Please design the upper housing of a small waterproof servo, 100,000 a year, IP54. Heights are from its lower seam, x from the output shaft.

- Frame: mounting face at 1 mm; four 4.4 mm holes on 49.5 × 10 mm, centred at x = 10.2, like the body.
- Body below: 40.1 × 19.9 mm. Its lip, 37.2 × 17 mm with 4.9 mm corner cuts, rises 1.6 mm and carries a 0.9 mm sealing cord.
- Its two guides: x = 5.2 to 21.7, y = ±7.68 to ±8.5, up to 4.05 mm.
- Shaft: 10 × 2.5 mm bearing from 9.3 mm, up to 340 N; 6 × 1 mm O-ring above; spline bare from 13.8 mm.
- Gear pins: 3.5 × 2 mm bushes at x = 11.1 and 19.95, faces at 9.45 mm, up to 200 N.
- Output lug: 2 mm wide, 7.2 mm reach, pointing to -x at neutral, at 5.9 to 8.55 mm; stop it at ±96° against 1.77 N·m.
- Four 2 mm screws on 35.8 × 15.5 mm, rising 5.6 mm.
- Gears to clear: output gear, 16.5 mm across, at 1.9 to 5.9 mm; third wheel, 15.1 mm across at x = 11.1, at 6.35 to 8.85 mm; second wheel, 14.8 mm across at x = 19.95, up to 1.35 mm, and its crown, 9.4 mm across, up to 5.9 mm.
- Label: 16 × 12 mm with 1 mm corners, 0.2 mm thick, sunk 0.1 mm in the roof at x = 15.3.

One piece has to hold a bearing, two bushes, two stops and the mounting ears in line, so I mould it in PA6-GF30. The mould opens along the shaft, and all seats face down on one core.

The bearing seat is 9.98 mm, a light press for a thin ring. Above it a 7.65 mm recess squeezes the O-ring by about 17 per cent on a 6 mm shaft. The bush holes are 3.46 mm, in 5.7 mm bosses joined by a web.

Four ribs are notched to take the guides' ends with 0.01 mm a side, which sets the bushes over their pins. Two blocks, 3.2 mm wide, stop the lug.

The rebate leaves 0.64 mm beside the lip for the 0.9 mm cord. The screws form threads in 1.7 mm pilots, 7 mm deep and outside the rebate. The ears are 2.5 mm thick, each with a 1 mm rib up to the wall. The roof is 1.3 mm, 1.2 mm under the label, and the side walls are mostly 1.2 to 1.4 mm; the screw corners are thicker.

The part in CadQuery (millimetres):

```python
"""Top case, in the servo's own axes: its lower seam is at z = 24.7 (UPPER_SEAM) and the output shaft at x = -10.2."""

import math
import cadquery as cq

LENGTH, WIDTH, HEIGHT = 40.4, 20.2, 38  # the whole servo's; widest at LOWER_SEAM, a joint below this part
CORNER = 1.2
DRAFT = 0.5
LOWER_SEAM, UPPER_SEAM = 9.8, 24.7
TOP_DRAFT = 1.8
EAVES = 34.5  # where the roof's end bevels begin
ROOF_FRONT, ROOF_BACK, ROOF_EDGE, EDGE = -18.9, 14, 0.5, 0.3
BOSS_D, BOSS_TOP = 12.4, 38.5
LABEL_X = 5.1
LABEL_L = 16
LABEL_W = 12
LABEL_R = 1
LABEL_SINK = 0.1
EAR_SPAN, EAR_W, EAR_Z, EAR_T, EAR_R, EAR_EDGE = 55, 19.6, 25.7, 2.5, 0.5, 0.2
MOUNT_X, MOUNT_Y, MOUNT_D, MOUNT_SLOT = 49.5, 10, 4.4, 2.4
RIB_T, RIB_H, RIB_TIP = 1, 2.7, 25.4
LIP_L, LIP_W, LIP_CUT = 37.2, 17, 4.9  # the eight-sided lip at each seam, inside the screws
LIP_T, LIP_H, LIP_R, LIP_PLAY, LIP_LEAD = 0.82, 1.6, 2.5, 0.1, 0.25
GUIDE_X, GUIDE_H, GUIDE_PLAY, GUIDE_GRIP = (-5, 11.5), 2.7, 0.01, 1.2  # raised lengths of the upper lip, which set the top case true to the deck
GLAND_W = 0.64
GLAND_H = 1.2
CEILING = 36.7
CEILING_BREAK = 33.6
ROOF_INSIDE = (-0.3, 0, 4.7)
DECK = 22.7
WEB = 0.9
SCREW_X, SCREW_Y = 35.8, 15.5
SCREW_CLEAR = 2.2
SCREW_PILOT = 1.7
SCREW_PILOT_L = 7
BACKLASH = 0.01
FAST_BACKLASH = 0.05  # the two fast wheels have thinner teeth, so that they run free wherever their moulded seats fall
PINION_1, WHEEL_2 = (0.3, 11, 0.4, BACKLASH), (0.3, 48, -0.4, FAST_BACKLASH)
PINION_3, OUTPUT_WHEEL = (0.4, 15, 0.65, BACKLASH), (0.4, 40, -0.4, BACKLASH)


def centre_distance(a, b):
    return a[0] * ((a[1] + b[1]) / 2 + a[2] + b[2])


OUTPUT_X = -10.2
CENTRE_X = OUTPUT_X + centre_distance(PINION_3, OUTPUT_WHEEL)
SECOND_X = CENTRE_X + centre_distance(PINION_1, WHEEL_2)
BUSH_D, BUSH_L, BUSH_PROUD, BUSH_BOSS = 3.5, 2, 0.1, 5.7
PRESS, GAP, END_PLAY, BREAK, BORE_BREAK = 0.04, 0.2, 0.05, 0.15, 0.1
FACE_1, FACE_2, FACE_3, FACE_4 = 1, 1.6, 2.5, 4
STUB_PROUD = 0.1
TRAIN_PLAY, FACE_GAP = 0.2, 0.45  # every gear's end play between the cases, and the gap between faces that pass each other
GEAR_1_Z = DECK + 2 * BUSH_PROUD
WHEEL_1_Z = GEAR_1_Z + STUB_PROUD
WHEEL_2_Z = WHEEL_1_Z + FACE_1 + FACE_GAP
GEAR_3_Z = WHEEL_2_Z + FACE_2 + FACE_GAP
OUTPUT_TEETH_Z = GEAR_3_Z + TRAIN_PLAY / 2
OUTPUT_TEETH_TOP = OUTPUT_TEETH_Z + FACE_4
WHEEL_3_Z = OUTPUT_TEETH_TOP + FACE_GAP
TRAIN_TOP = WHEEL_3_Z + FACE_3 + 2 * GAP
TOP_BUSH_Z = TRAIN_TOP + TRAIN_PLAY
BEARING_D = 10
BEARING_W = 2.5
OUTER_RING = 8.9
UPPER_BEARING_Z = 34
SEAT_PRESS = 0.02
SHAFT_HOLE = 6.2
SHAFT_RING_ROOM = 7.65
SHAFT_LIP = 0.7
JOURNAL_TOP = BOSS_TOP - SHAFT_LIP
STOP_W = 2
STOP_BLOCK = 3.2
STOP_ANGLE = 96


def lean(height):
    return height * math.tan(math.radians(DRAFT))


def inset(z):
    """How far the case has leant in at a height: both ways from LOWER_SEAM, and faster above the ears."""
    return lean(abs(min(z, UPPER_SEAM) - LOWER_SEAM)) + max(z - EAR_Z, 0) * math.tan(math.radians(TOP_DRAFT))


def case_outline(z):
    sketch = cq.Sketch().rect(LENGTH - 2 * inset(z), WIDTH - 2 * inset(z)).vertices().fillet(CORNER - inset(z))
    return sketch.moved(cq.Location((0, 0, z)))


def lip_outline(z, grow=0.0, cut=0.0, back=0.0):
    """The eight-sided outline of the lips, grown all round; cut deepens its corners, back shortens its far end."""
    x, y = LIP_L / 2 + grow, LIP_W / 2 + grow
    c = LIP_CUT + cut + grow * (2 - math.sqrt(2))
    points = [(x - back, y - c, 0), (x - back - c, y, 0), (c - x, y, 0), (-x, y - c, 0),
              (-x, c - y, 0), (c - x, -y, 0), (x - back - c, -y, 0), (x - back, c - y, 0)]
    outline = cq.Wire.makePolygon([cq.Vector(*p) for p in points], close=True)
    sketch = cq.Sketch().face(outline).vertices().fillet(LIP_R + grow)
    return sketch.moved(cq.Location((0, 0, z)))


def loft(*outlines):
    return cq.Workplane().placeSketch(*outlines).loft(ruled=True)


def drafted_block(x, y, z, length, width):
    """A block from a height up to the ceiling, widening by the draft with its corners kept sharp."""
    height = CEILING - z
    return (
        cq.Workplane(origin=(x, y, z))
        .rect(length, width)
        .workplane(offset=height)
        .rect(length + 2 * lean(height), width + 2 * lean(height))
        .loft(ruled=True)
    )


def screw_places(z):
    return [(sx * SCREW_X / 2, sy * SCREW_Y / 2, z) for sx in (-1, 1) for sy in (-1, 1)]


def guide_outline(grow=0.0):
    """The two guides on the upper lip, grown all round."""
    return (
        cq.Workplane(origin=(0, 0, UPPER_SEAM + LIP_H - LIP_LEAD))
        .pushPoints([(sum(GUIDE_X) / 2, way * (LIP_W - LIP_T) / 2) for way in (-1, 1)])
        .rect(GUIDE_X[1] - GUIDE_X[0] + 2 * grow, LIP_T + 2 * grow)
    )


side = [(LENGTH / 2 - inset(z), z) for z in (EAR_Z, EAVES)]
end = [(WIDTH / 2 - inset(z), z) for z in (EAR_Z, HEIGHT)]
case = (
    cq.Workplane("XZ")
    .polyline([*side, (ROOF_BACK, HEIGHT), (ROOF_FRONT, HEIGHT), *[(-x, z) for x, z in side[::-1]]])
    .close()
    .extrude(WIDTH / 2, both=True)
    .intersect(
        cq.Workplane("YZ")
        .polyline([*end, *[(-y, z) for y, z in end[::-1]]])
        .close()
        .extrude(LENGTH / 2, both=True)
    )
    .edges("not <Z")
    .fillet(ROOF_EDGE)
)
case = case.union(
    cq.Workplane(origin=(0, 0, UPPER_SEAM))
    .rect(LENGTH - 2 * inset(UPPER_SEAM), WIDTH - 2 * inset(UPPER_SEAM))
    .extrude(EAR_Z - UPPER_SEAM)
    .edges("|Z")
    .fillet(ROOF_EDGE)
)
case = case.intersect(loft(*[case_outline(z) for z in (UPPER_SEAM, EAR_Z, HEIGHT)]))
case = case.union(
    cq.Workplane(origin=(OUTPUT_X, 0, HEIGHT)).circle(BOSS_D / 2).extrude(BOSS_TOP - HEIGHT)
    .faces(">Z").edges().fillet(EDGE)
)
case = case.cut(
    cq.Workplane(origin=(LABEL_X, 0, HEIGHT))
    .rect(LABEL_L + GAP, LABEL_W + GAP)
    .extrude(-LABEL_SINK)
    .edges("|Z")
    .fillet(LABEL_R + GAP / 2)
)

# ears with keyhole slots and ribs
ear_top, rib_root = EAR_Z + EAR_T, LENGTH / 2 - 0.4
plate = (
    cq.Workplane(origin=(0, 0, EAR_Z))
    .rect(EAR_SPAN, EAR_W)
    .extrude(EAR_T)
    .edges("|Z")
    .fillet(EAR_R)
    .rarray(MOUNT_X, MOUNT_Y, 2, 2)
    .circle(MOUNT_D / 2)
    .cutBlind(EAR_T)
    .rarray(EAR_SPAN, MOUNT_Y, 2, 2)
    .rect(EAR_SPAN - MOUNT_X, MOUNT_SLOT)
    .cutBlind(EAR_T)
    .edges("|Z")
    .filter(lambda e: abs(e.Center().x) > EAR_SPAN / 2 - 0.01 and abs(e.Center().y) < MOUNT_Y / 2 + MOUNT_SLOT)
    .fillet(EDGE)
    .faces(">Z")
    .edges()
    .fillet(EAR_EDGE)
)
case = case.union(plate)
case = case.union(
    cq.Workplane("XZ")
    .polyline([(-RIB_TIP, ear_top), (RIB_TIP, ear_top), (rib_root, ear_top + RIB_H), (-rib_root, ear_top + RIB_H)])
    .close()
    .extrude(RIB_T / 2, both=True)
)

# gear room and gasket rebate
case = case.cut(loft(
    lip_outline(UPPER_SEAM, LIP_PLAY + lean(LIP_H)),
    lip_outline(CEILING_BREAK, LIP_PLAY - lean(CEILING_BREAK - UPPER_SEAM - LIP_H)),
    lip_outline(CEILING, *ROOF_INSIDE),
))
case = case.cut(cq.Workplane().placeSketch(lip_outline(UPPER_SEAM, GLAND_W)).extrude(GLAND_H))
case = case.cut(loft(lip_outline(UPPER_SEAM, GLAND_W + BREAK), lip_outline(UPPER_SEAM + 2 * BREAK, GLAND_W)))

# bearing seat, bush bosses and their web
boss_z = TOP_BUSH_Z + BUSH_PROUD
case = case.union(
    cq.Workplane(origin=(OUTPUT_X, 0, UPPER_BEARING_Z)).circle(BOSS_D / 2).extrude(CEILING - UPPER_BEARING_Z)
)
bosses = (
    cq.Workplane(origin=(0, 0, boss_z))
    .pushPoints([(CENTRE_X, 0), (SECOND_X, 0)])
    .circle(BUSH_BOSS / 2)
    .extrude(CEILING - boss_z)
)
for length, width in ((BUSH_BOSS + 2 * (SECOND_X - CENTRE_X - BUSH_D), WEB), (WEB, LIP_W + GAP)):
    bosses = bosses.union(
        cq.Workplane(origin=(CENTRE_X, 0, boss_z)).rect(length, width).extrude(CEILING - boss_z)
    )
case = case.union(bosses)

# four ribs, notched to fit the ends of the middle case's guides
rib_z = UPPER_SEAM + LIP_H + GAP
for x, inward in zip(GUIDE_X, (1, -1)):
    for way in (-1, 1):
        case = case.union(drafted_block(
            x + inward * (GUIDE_GRIP - WEB) / 2, way * (LIP_W - LIP_T + GLAND_W) / 2, rib_z,
            GUIDE_GRIP + WEB, LIP_T + GLAND_W - 2 * END_PLAY,
        ))
case = case.cut(guide_outline(GUIDE_PLAY).extrude(GUIDE_H + GAP))

# blocks that end the travel of the output's lug, outside the bearing's way in
block_z, block_from = OUTPUT_TEETH_TOP + FACE_GAP, BEARING_D / 2 + GAP
block_l = LIP_W / 2 + 0.7 - block_from
for way in (-1, 1):
    case = case.union(
        drafted_block(block_from + block_l / 2, -way * (STOP_W + STOP_BLOCK) / 2, block_z, block_l, STOP_BLOCK)
        .rotate((0, 0, 0), (0, 0, 1), way * (180 - STOP_ANGLE))
        .translate((OUTPUT_X, 0, 0))
    )

seat, seat_top = (BEARING_D - SEAT_PRESS) / 2, UPPER_BEARING_Z + BEARING_W
case = case.cut(
    cq.Workplane("XZ", origin=(OUTPUT_X, 0, 0))
    .polyline([
        (0, UPPER_BEARING_Z), (seat + 0.3, UPPER_BEARING_Z), (seat, UPPER_BEARING_Z + 0.3), (seat, seat_top), (OUTER_RING / 2, seat_top),
        (OUTER_RING / 2, seat_top + BORE_BREAK), (SHAFT_RING_ROOM / 2 + 0.25, seat_top + BORE_BREAK), (SHAFT_RING_ROOM / 2, seat_top + 0.55),
        (SHAFT_RING_ROOM / 2, JOURNAL_TOP), (SHAFT_HOLE / 2, JOURNAL_TOP), (SHAFT_HOLE / 2, BOSS_TOP), (0, BOSS_TOP),
    ])
    .close()
    .revolve(360, (0, 0, 0), (0, 1, 0))
)
case = case.cut(
    cq.Workplane(origin=(0, 0, TOP_BUSH_Z))
    .pushPoints([(CENTRE_X, 0), (SECOND_X, 0)])
    .circle((BUSH_D - PRESS) / 2)
    .extrude(BUSH_L)
)
case = (
    case.edges("%CIRCLE")
    .filter(lambda e: abs(2 * e.radius() - (BUSH_D - PRESS)) < 0.002 and abs(e.Center().z - boss_z) < 0.002)
    .chamfer(0.3)
)
screw = (
    cq.Workplane("XZ")
    .polyline([(0, 0), (SCREW_CLEAR / 2, 0), (SCREW_PILOT / 2, 0.5), (SCREW_PILOT / 2, SCREW_PILOT_L), (0, SCREW_PILOT_L)])
    .close()
    .revolve(360, (0, 0, 0), (0, 1, 0))
)
for place in screw_places(UPPER_SEAM):
    case = case.cut(screw.translate(place))

result = case
```
